A small suction fan needs the front disc that closes its impeller's channels and guides air into the eye. It turns with the impeller at 20,000 rpm and works against 3.4 kPa.

Datum: the fan's axis, with z=0 on the underside of the fixed inlet plate and z rising toward the impeller. That plate is 1.6 mm thick, with a round mouth of 25.3 mm. A fixed ring of 78.2 mm bore stands on it round the rotor. The impeller is a 76 mm disc of glass-filled nylon with nine vanes, whose free ends lie at z=3.5. The vanes are 1.04 mm thick there and run as arcs of radius 100 mm from radius 13 to 36.6 mm, swept back 52°; the fan turns anticlockwise seen from +z. This part is joined to them for good, and the pair is then balanced from the inlet side. The air is damp and reaches 40 °C. Yearly need: 100,000.

The rim runs at 80 m/s. A free ring of this material would see 1360 x 80² = 8.7 MPa, which glass-filled nylon carries easily, and it is the impeller's own material, so the two can be welded.

The disc is 76 mm across and 1.2 mm thick, from z=2.6 to 3.8. That leaves 1 mm to the inlet plate and 1.1 mm to the ring. Nine grooves 0.3 mm deep and 1.2 mm wide take the vane ends and locate them for welding.

A neck of 22 mm bore and 24.4 mm outside reaches 1.4 mm into the mouth. The gap of 0.45 mm limits the air that slips back, yet keeps the parts from touching. The bore's inner corner is rounded 0.8 mm to turn the air outward.

Three gates on the neck fill the disc evenly, so it starts near balance. The flat underside is left plain for the balancing cuts.

CAD program (CadQuery, mm):

```python
"""Impeller shroud. The brief's z=0, the underside of the inlet plate, lies at z=31 here."""

import math
import cadquery as cq


def polar(r, angle, x=0, y=0):
    return x + r * math.cos(math.radians(angle)), y + r * math.sin(math.radians(angle))


RIB = 1.2
IMPELLER_D = 76
IMPELLER_T = 1.2
VANES, VANE_T, VANE_SWEEP, VANE_R, VANE_SUNK = 9, 1.2, 52, 100, 0.3
SHROUD_Z = 33.6
INLET_D = 22
NECK_Z = 31.2


def curved_vane(plan, start, end, radius):
    """The outline of one vane: an arc from start to end, VANE_T wide, with round ends."""
    dx, dy = end[0] - start[0], end[1] - start[1]
    half = math.degrees(math.asin(math.hypot(dx, dy) / 2 / radius))
    middle = math.degrees(math.atan2(dy, dx)) + 90
    first, last = middle + half, middle - half
    centre = polar(-radius, first, *start)
    outer, inner = radius + VANE_T / 2, radius - VANE_T / 2
    return (
        plan.moveTo(*polar(outer, first, *centre))
        .threePointArc(polar(outer, middle, *centre), polar(outer, last, *centre))
        .threePointArc(polar(VANE_T / 2, last - 90, *end), polar(inner, last, *centre))
        .threePointArc(polar(inner, middle, *centre), polar(inner, first, *centre))
        .threePointArc(polar(VANE_T / 2, first + 90, *start), polar(outer, first, *centre))
        .close()
    )


def vane(plan):
    """Swept back for a fan that turns anticlockwise: 27 degrees to the circumference at the eye, 62 at the rim."""
    return curved_vane(plan, polar(INLET_D / 2 + 2, 0), polar(IMPELLER_D / 2 - 1.4, -VANE_SWEEP), VANE_R)


top, r = SHROUD_Z + IMPELLER_T, INLET_D / 2
shroud = (
    cq.Workplane("XZ")
    .polyline([(r, NECK_Z), (r + RIB, NECK_Z), (r + RIB + 0.05, SHROUD_Z), (IMPELLER_D / 2, SHROUD_Z), (IMPELLER_D / 2, top), (r + 0.05, top)])
    .close()
    .revolve(360, (0, 0, 0), (0, 1, 0))
    .faces(">Z")
    .edges(cq.selectors.RadiusNthSelector(0))
    .fillet(0.8)
)

groove = vane(cq.Workplane("XY", origin=(0, 0, top))).extrude(-VANE_SUNK)
for i in range(VANES):
    shroud = shroud.cut(groove.rotate((0, 0, 0), (0, 0, 1), i * 360 / VANES))  # grooves locate the vanes for welding

result = shroud
```
